The collar at the root of a welding robot's forearm has a painted rim, 91 mm in radius, that can strike fixtures or be rubbed by hanging hoses. A replaceable pad above and another below should take those knocks first.

- Seat: a flat 83 mm from the forearm's axis, 38 mm long between shoulders and at least 45 mm wide
- Two M5 threads on the flat's centre line, 18 mm apart along the axis and 11 mm deep, placed evenly about the middle of its length
- Stand at least 5 mm outside the rim, but no more than 110 mm from the axis
- No screw head may stand proud
- Spatter and dust; no steady load
- Two per robot, 800 a year

With no steady load and flat faces all round, a piece of flat bar does the job. I saw it from 6061-T6 and drill it; a casting would need a pattern and still have to be machined. It is tumbled and painted.

The block is 36 mm long, so it drops between the shoulders with 1 mm free at each end. It is 40 mm wide, inside the flat's 45. At 16 mm thick its top lies 83 + 16 = 99 mm from the axis, 8 mm outside the rim.

Two 5.5 mm holes, 18 mm apart, have 10 mm counterbores 6 mm deep. An M5 cap head is 5 mm high, so it sits 1 mm below the surface. The 10 mm of metal left under the head lets a 20 mm screw reach 10 mm into the thread.

The model, in FreeCAD:

```python
"""Collar block. z = 0 is its underside, on the flat 83 mm from the forearm's axis; x runs along that axis, with the flat's middle at x = 288."""

import FreeCAD as App
import Part
from FreeCAD import Vector

CLEAR = {3: 3.4, 4: 4.5, 5: 5.5, 6: 6.6, 8: 9, 10: 11, 12: 13.5}


def drilled(d, at, top, floor):
    return [Part.makeCylinder(d / 2, top - floor + 1.5, Vector(x, y, floor - 1)) for x, y in at]


def sunk(d, at, top, floor):
    return [Part.makeCylinder(d / 2, top - floor + 0.5, Vector(x, y, floor)) for x, y in at]


COLLAR_BLOCK = (270, 306, -20, 20)
COLLAR_BLOCK_T = 16
BLOCK_SCREWS = [(279, 0), (297, 0)]
BLOCK_SEAT = 10

x0, x1, y0, y1 = COLLAR_BLOCK
blank = Part.makeBox(x1 - x0, y1 - y0, COLLAR_BLOCK_T, Vector(x0, y0, 0))
cuts = sunk(10, BLOCK_SCREWS, COLLAR_BLOCK_T, BLOCK_SEAT) + drilled(CLEAR[5], BLOCK_SCREWS, BLOCK_SEAT, 0)

piece = blank
for tool in cuts:
    piece = piece.cut(tool)

result = piece.removeSplitter()
Part.show(result)
```
